You're designing the central beam of a standing animatronic animal; four fixed limbs and the neck meet on it. Measure along its axis from the hips, forward positive.

- Leg tubes, 34 mm outside and 28 mm bore, meet its sides squarely: the right one at +26 mm, the left one at −26 mm.
- Arm tubes of 34 mm meet both sides at 356 mm.
- The neck's flat mounting plate crosses the axis at 470 mm, with its face turned 39° from square.
- An 11 mm cable comes up the right leg and an 8 mm one up the left. Each must cross the beam and leave on the far side.
- Two terminal strips lie on top, centred at 130 and 235 mm, each with two M2.5 screws 80 mm apart.

Head, neck and a visitor's push on the beak bend it with 270 N m at the arms. It sits dry under a soft cover. 20 a year.

The joints decide this section more than the bending does. A 34 mm tube needs a flat side with room for weld, and cables need a hollow beam to cross. Square tube of 50 × 3 mm gives a 40 mm flat, 3 mm wider than the limb on each side. Its modulus is about 7,900 mm³, so 270 N m means only 34 MPa, and S235 is enough.

The tube is sawn square at −60 mm, which leaves 17 mm behind the left leg, and mitred at 39° to lie flat on the neck's plate at 470 mm.

At each leg a 25 mm hole opens into the leg's 28 mm bore. Opposite it, a 20 mm hole takes a grommet. This works because the legs are staggered by 52 mm: each exit comes out beside the other leg, not under it.

The terminal screws go into four M2.5 threads in the top wall; 3 mm of steel holds more than six turns.

CAD program (build123d, mm):

```python
"""Spine."""

import math
from build123d import *

LEFT, RIGHT = FRONT, REAR = OUTER, INNER = SIDES = -1, 1  # of the animal, and of the halves of a limb
HIP_Z, SPINE_SLOPE = 1275, 17
HIP_Y = {LEFT: -25, RIGHT: 25}
NECK_BASE = (0, 570, 1545)
NECK_LEAN = 22
BOX_TUBE, BOX_WALL, BOX_R = 50, 3, 5
SPINE_FROM, SPINE_MITRE = -60, SPINE_SLOPE + NECK_LEAN
HARNESS_HOLE = 25
GROMMET_HOLE = 20
STRIP_Y = (130, 235)
WEB_BACK = 62
STRIP_SCREWS = 80


def polar(r, degrees, about=(0, 0)):
    return about[0] + r * math.cos(math.radians(degrees)), about[1] + r * math.sin(math.radians(degrees))


TURN_VIEW = Pos(NECK_BASE) * Rot(X=-NECK_LEAN)  # z up the neck's axis, y forward
SPINE_VIEW = Pos(0, 0, HIP_Z) * Rot(X=SPINE_SLOPE)  # y along the spine


def point(view, *xyz):
    return (view * Pos(*xyz)).position


def local(view, world):
    return point(view.inverse(), *world)


def along_spine(y):
    return y / math.cos(math.radians(SPINE_SLOPE))


def spine_end():
    """Where the spine's axis meets the web between the neck's bearings."""
    return (-WEB_BACK - local(TURN_VIEW, SPINE_VIEW.position).Y) / math.cos(math.radians(SPINE_MITRE))


def strip_screws(middle):
    return [middle + end * STRIP_SCREWS / 2 for end in (-1, 1)]


def harness_holes():
    """(side, y, diameter): each leg's cable crosses the spine, and leaves it through a grommet."""
    return [(wall, along_spine(HIP_Y[s]), d) for s in SIDES for wall, d in ((s, HARNESS_HOLE), (-s, GROMMET_HOLE))]


with BuildPart() as spine:
    with BuildSketch(Plane.ZX.offset(SPINE_FROM)):
        RectangleRounded(BOX_TUBE, BOX_TUBE, BOX_R)
        RectangleRounded(BOX_TUBE - 2 * BOX_WALL, BOX_TUBE - 2 * BOX_WALL, BOX_R - BOX_WALL, mode=Mode.SUBTRACT)
    extrude(amount=spine_end() - SPINE_FROM + BOX_TUBE)
    split(bisect_by=Plane((0, spine_end(), 0), z_dir=(0, *polar(1, -SPINE_MITRE))), keep=Keep.BOTTOM)
    for side, y, d in harness_holes():
        with BuildSketch(Plane.YZ):
            with Locations((y, 0)):
                Circle(d / 2)
        extrude(amount=side * BOX_TUBE, mode=Mode.SUBTRACT)
    with BuildSketch():
        with Locations(*((0, y) for middle in STRIP_Y for y in strip_screws(middle))):
            Circle(2.5 / 2)  # M2.5
    extrude(amount=BOX_TUBE, mode=Mode.SUBTRACT)

result = spine.part
```
